- Upright wall between a TV cabinet's player bay (left) and its drawer bay (right). It also props the top under a 40 kg television.
- Datum: d from the finished front edge, h from the lower end, mm.
- Stands between bottom and top panels, 308 apart. Each has cam bolts reaching 24 in at d = 56 and 344, and 8 mm dowels reaching 18 in at d = 88 and 312. Cams are 15 across and 12 high, and must be reached from the player bay.
- Left: 5 mm shelf pins, 7.5 long, at d = 40 and 360, at h = 114, 146 and 178.
- Right: two drawer runners, with 3.5 x 14 screws at d = 39, 71, 167 and 295, at h = 40 and 191. Each brings 75 N, acting up to 115 mm ahead of the front edge.
- Rear edge at d = 400: a 3 mm back sheet is screwed on at h = 78 (3.5 x 14) and 230 (4 x 35). The upper screw also holds a wall strap, pulling about 40 N.
- The front edge gets a 2 mm wood strip.

Both faces take fittings whose holes together are deeper than a thin board: 9.5 for a shelf pin and 12.5 for a runner screw. In 16 mm they can't share a spot. The closest pair is 13 mm apart between centres, so they pass each other with about 9 mm of board between.

The panel is MDF with oak veneer on both faces, grain upright, 398 x 308 before its front strip. As a prop it is hardly loaded: 400 N over 398 x 16 mm is under 0.1 MPa.

Four cam bores, 15.2 across and 12.5 deep, open to the left, where a screwdriver reaches them with the drawers in place. Bolts and dowels enter through 8 mm holes in the two ends. The rear edge has a 2.5 mm pilot for the short screw, and a 2.8 mm pilot, 32 deep, for the one that holds the strap. Routing does the faces, and the three edges are bored afterwards. Then it is lacquered.

The part in CadQuery (millimetres):

```python
"""Divider."""

import cadquery as cq

HEIGHT = 500
BOARD = 16
EDGING = 2
LEG_H = 160
BACK_T = 3  # the back
BACK_SCREW_Z = 76  # two screws into the divider, from mid height; the upper one holds the wall strap too
DIVIDER_D = 400  # from front to rear, with the front strip
LOWER_BAY_H = 145
GRID, PIN_SPAN = 32, 320  # 32 mm system
SPOON_T = 2
DIVIDER_CAMS, DIVIDER_DOWELS = (-144, 144), (-112, 112)
GAP_UNDER, GAP_BEHIND = 3, 1  # under each front, and between it and the divider's edge
GAP_OVER = 6  # under the top's overhang, room for it to sag below a 40 kg set: 1.3 at once, 2.8 with creep (5.2 unveneered)
DRAWER_RISE = 10  # the box's lower edge above the front's
CAM_D = 15
CAM_PLAY = 0.2
CAM_BORE = 12.5
CAM_REACH = 24
EDGE_HOLE = 8
DOWEL_D = 8
EDGE_DEPTH = 20
PIN_D = 5
PIN_DEPTH = 9.5
LONG_SCREW = (4, 35)
SCREW_PILOT = 2.5
LONG_PILOT = 2.8
SCREW_DEPTH = 12.5
RUNNER_SETBACK = 3
RUNNER_HOLES, RUNNER_HOLE_Z = (37, 69, 165, 293), 27
FLOOR_Z, ROOF_Z = LEG_H + BOARD, HEIGHT - BOARD
INNER_H = ROOF_Z - FLOOR_Z
FRONT_H = (INNER_H - 2 * GAP_UNDER - GAP_OVER) / 2

# x runs to the front edge, y up from mid height, and z = 0 is the face in the open bay
PIN_Y = LOWER_BAY_H + SPOON_T / 2 - INNER_H / 2
PIN_HOLES = [(x, PIN_Y + k * GRID) for x in (-PIN_SPAN / 2, PIN_SPAN / 2) for k in (-1, 0, 1)]
RUNNER_X = DIVIDER_D / 2 + GAP_BEHIND - RUNNER_SETBACK
RUNNER_Y = [GAP_UNDER + DRAWER_RISE + i * (FRONT_H + GAP_UNDER) - INNER_H / 2 for i in range(2)]
WALL_HOLES = [(RUNNER_X - x, y + RUNNER_HOLE_Z) for y in RUNNER_Y for x in RUNNER_HOLES]

# The board is cut square, and smaller by its edging.
divider = cq.Workplane("XY", origin=(-EDGING / 2, 0, -BOARD / 2)).box(DIVIDER_D - EDGING, INNER_H, BOARD)

# Holes for the cams, cam bolts and dowels
cam_seats = [(x, side * (INNER_H / 2 - CAM_REACH)) for x in DIVIDER_CAMS for side in (-1, 1)]
divider = divider.cut(cq.Workplane("XY").pushPoints(cam_seats).circle((CAM_D + CAM_PLAY) / 2).extrude(-CAM_BORE))
for side in (-1, 1):
    edge = cq.Workplane("XZ", origin=(0, side * INNER_H / 2, -BOARD / 2))
    bolts = edge.pushPoints([(x, 0) for x in DIVIDER_CAMS]).circle(EDGE_HOLE / 2).extrude(side * CAM_REACH)
    dowels = edge.pushPoints([(x, 0) for x in DIVIDER_DOWELS]).circle(DOWEL_D / 2).extrude(side * EDGE_DEPTH)
    divider = divider.cut(bolts).cut(dowels)

# Shelf pins on one face, drawer runners on the other
pins = cq.Workplane("XY").pushPoints(PIN_HOLES).circle(PIN_D / 2).extrude(-PIN_DEPTH)
runner_screws = (
    cq.Workplane("XY", origin=(0, 0, -BOARD)).pushPoints(WALL_HOLES).circle(SCREW_PILOT / 2).extrude(SCREW_DEPTH)
)
divider = divider.cut(pins).cut(runner_screws)

# Screws through the back and the wall strap
rear = cq.Workplane("YZ", origin=(-DIVIDER_D / 2, 0, -BOARD / 2))
back_screw = rear.pushPoints([(-BACK_SCREW_Z, 0)]).circle(SCREW_PILOT / 2).extrude(SCREW_DEPTH)
strap_screw = rear.pushPoints([(BACK_SCREW_Z, 0)]).circle(LONG_PILOT / 2).extrude(LONG_SCREW[1] - BACK_T)
divider = divider.cut(back_screw).cut(strap_screw)

result = divider
```
